A side table 500 mm wide stands in front of a machine, with its outer end on a pedestal, and this part joins its inner end to the machine. Measured from the table's middle and the floor, two 60 mm square tubes are welded to it at ±220 mm, with their tops at 852 mm under a removable top; the machine offers M8 threads at ±140 mm, 782 and 818 mm up, behind 1.9 mm of sheet, and an air passage of 24 mm at the middle, 800 mm up. Cabinet doors with their upper edge at 757.5 mm must swing beneath, and a loaded panel and the table's own weight bring about 850 N down. One per machine makes 120 a year.

The machine offers four M8 threads, so this end is bolted, and a plain plate is enough for it. I cut it from 9.53 mm S235 plate by laser, 500 mm wide and from 766 to 852 mm above the floor. The top edge is flush with the tubes, so the table's top lies over it, and the lower edge clears the doors by 8.5 mm.

The bolts sit between the tubes, 50 mm from their inner faces, where a key reaches them from the front. Each takes 850 / 4 = 213 N, little for an M8. Their holes are 10 mm, so the table can be shifted 1 mm any way to bring its top level with the machine's before tightening.

A 26 mm hole lets the air tubes through. The corners have 5 mm radii.

The model, in FreeCAD:

```python
"""Side flange."""

import FreeCAD as App
import Part
from FreeCAD import Vector

FORE = Vector(0, -1, 0)


def both(half, middle=0):
    return middle - half, middle + half


THICK_PLATE = 9.53
BED_TOP = 840
TUBE = 80
OPENING_TOP = BED_TOP - TUBE
TOP_TUBE_Z = BED_TOP - TUBE / 2
TABLE_Z = 860
SIDE_W = 500
SIDE_TUBE = 60
SIDE_TOP_T = 8
SIDE_Z = TABLE_Z - SIDE_TOP_T - SIDE_TUBE / 2
SIDE_BOLTS = [(x, z) for x in both(140) for z in (782, 818)]


def holes(shape, points, way, d, depth):
    return shape.cut([Part.makeCylinder(d / 2, depth, Vector(*p), way) for p in points])


def slab(xs, zs, thickness, radius):
    """A rectangle between limits in x and z, with round corners, extruded toward the operator."""
    box = Part.makeBox(xs[1] - xs[0], thickness, zs[1] - zs[0], Vector(xs[0], -thickness, zs[0]))
    corners = [e for e in box.Edges if e.BoundBox.YLength > thickness / 2]
    return box.makeFillet(radius, corners)


flange = slab(both(SIDE_W / 2), (OPENING_TOP + 6, SIDE_Z + SIDE_TUBE / 2), THICK_PLATE, 5)
flange = holes(flange, [(x, 0, z) for x, z in SIDE_BOLTS], FORE, 10, THICK_PLATE)
flange = holes(flange, [(0, 0, TOP_TUBE_Z)], FORE, 26, THICK_PLATE)

result = flange
Part.show(result)
```
